Around the O-ring of a clamped vacuum joint goes a loose ring, 1,000 a year. It backs the rubber when the line is slightly above room pressure, and gives the flanges a metal stop near their clamps.

Everything is centred on the joint's axis and its middle plane. The flange faces close to 3.9 mm apart; their rims are 95 mm across, and the clamps clear 97 mm. Before clamping, the O-ring's cord is 5.27 mm thick on a centre circle of 79.6 mm. Its volume is 5,450 mm³. Inside it sits a rib with a rim of 75.6 mm, whose hollow offers 580 mm³. Once squeezed, the rubber may fill at most 95% of its room.

The ring must stay on the O-ring by itself while the joint is open, and come off by hand. Weight: 20 g at most. It sees room air, up to 150 °C.

Steel would weigh 33 g at this size, so the ring is turned from 6061-T6 tube and weighs 4,100 mm³ x 2.7 g/cm³ = 11 g. It is 94 mm outside and 3.9 mm thick, the distance between the flange faces.

The bore is 83.4 mm, smaller than the O-ring's outside. A 7 mm split lets the ring spring open by about 0.2 mm a side, so its two lips grip the rubber. The split also lets it be spread off by hand. It is sawn last, because the ring is limp afterwards.

A plain bore would leave the rubber about 4,600 mm³, too little for 5,450. So the inner face has a vee, 3.1 mm wide and 2.5 deep, which adds about 1,480 mm³ and brings the fill to 90%. Its root is flat, 1.3 mm wide, for a narrow turning blade, and 2.8 mm of wall remains behind it.

The part in FreeCAD (millimetres):

```python
"""Outer ring."""

import FreeCAD as App
import Part
from FreeCAD import Vector

HEIGHT = 10
RIB_T = 3.9
OUTER_D = 94
LIP_D = 83.4
VEE_W = 3.1
VEE_DEPTH = 2.5
VEE_ROOT = 1.3
RIM_CHAMFER = 0.5
SPLIT = 7

r_in = LIP_D / 2
r_out = OUTER_D / 2
z_top = RIB_T / 2

section = Part.Face(Part.makePolygon([
    Vector(r_in, 0, -z_top),
    # vee: its lips ride on the O-ring, its depth takes the bulge
    Vector(r_in, 0, -VEE_W / 2),
    Vector(r_in + VEE_DEPTH, 0, -VEE_ROOT / 2),
    Vector(r_in + VEE_DEPTH, 0, VEE_ROOT / 2),
    Vector(r_in, 0, VEE_W / 2),
    Vector(r_in, 0, z_top),
    Vector(r_out - RIM_CHAMFER, 0, z_top),
    Vector(r_out, 0, z_top - RIM_CHAMFER),
    Vector(r_out, 0, -z_top + RIM_CHAMFER),
    Vector(r_out - RIM_CHAMFER, 0, -z_top),
    Vector(r_in, 0, -z_top),
]))
ring = section.revolve(Vector(0, 0, 0), Vector(0, 0, 1), 360)
ring = ring.cut(Part.makeBox(OUTER_D, SPLIT, HEIGHT, Vector(0, -SPLIT / 2, -HEIGHT / 2)))

result = ring.removeSplitter()
Part.show(result)
```
